- Job: a fixed weight, low in one stern quarter of an underwater vehicle, that levels it. It must weigh at least 0.43 kg.
- Place: a pocket in rigid foam, open downward, 70.4 × 90.4 mm with 10.2 mm corners and 30 mm deep. Nothing may stand out below it.
- Datum: the centre of the pocket's roof. A 10 mm air hole opens there and must stay free, so that the pocket floods.
- Two M5 threaded inserts, 14 mm long, lie flush in the roof, 28 mm to either side of the datum along the pocket's long side.
- Load: its own weight at 3.5 g when the crane snatches.
- Sea water, down to 500 m.
- 20 a year.

The pocket limits the volume, so density decides the material. Aluminium would have to be about 27 mm thick to reach the mass, and the screw heads would then stand out of the pocket. In 316, 10 mm gives 0.48 kg and leaves 20 mm for the heads. It also needs no coating in the sea.

The plate is laser-cut to 70 × 90 mm with 10 mm corners. That leaves 0.2 mm a side, so the foam locates it. A 14 mm hole in the middle lies over the 10 mm air hole with 2 mm to spare all round.

Two 5.5 mm holes, 56 mm apart, take M5 × 16 screws. These reach 6 mm into the inserts, which is ample for 0.48 × 9.81 × 3.5 = 16 N.

The part in FreeCAD (millimetres):

```python
"""Ballast plate, drawn from the centre of the pocket's roof with z down. The air under it leaves through its middle."""

import FreeCAD as App
import Part
from FreeCAD import Vector

BILGE_VENT_D = 10
BALLAST = (70, 90, 10)
BALLAST_CORNER = 10
BALLAST_PITCH = 56
CLEAR = {3: 3.4, 4: 4.5, 5: 5.5, 6: 6.6, 8: 9, 10: 11}

length, width, thickness = BALLAST
plate = Part.makeBox(length, width, thickness, Vector(-length / 2, -width / 2, 0))
corners = [e for e in plate.Edges if abs(e.CenterOfMass.z - thickness / 2) < 1e-6]
plate = plate.makeFillet(BALLAST_CORNER, corners)

holes = [Part.makeCylinder(BILGE_VENT_D / 2 + 2, thickness)]
for y in (-BALLAST_PITCH / 2, BALLAST_PITCH / 2):
    holes.append(Part.makeCylinder(CLEAR[5] / 2, thickness, Vector(0, y, 0)))
plate = plate.cut(holes)

result = plate
Part.show(result)
```
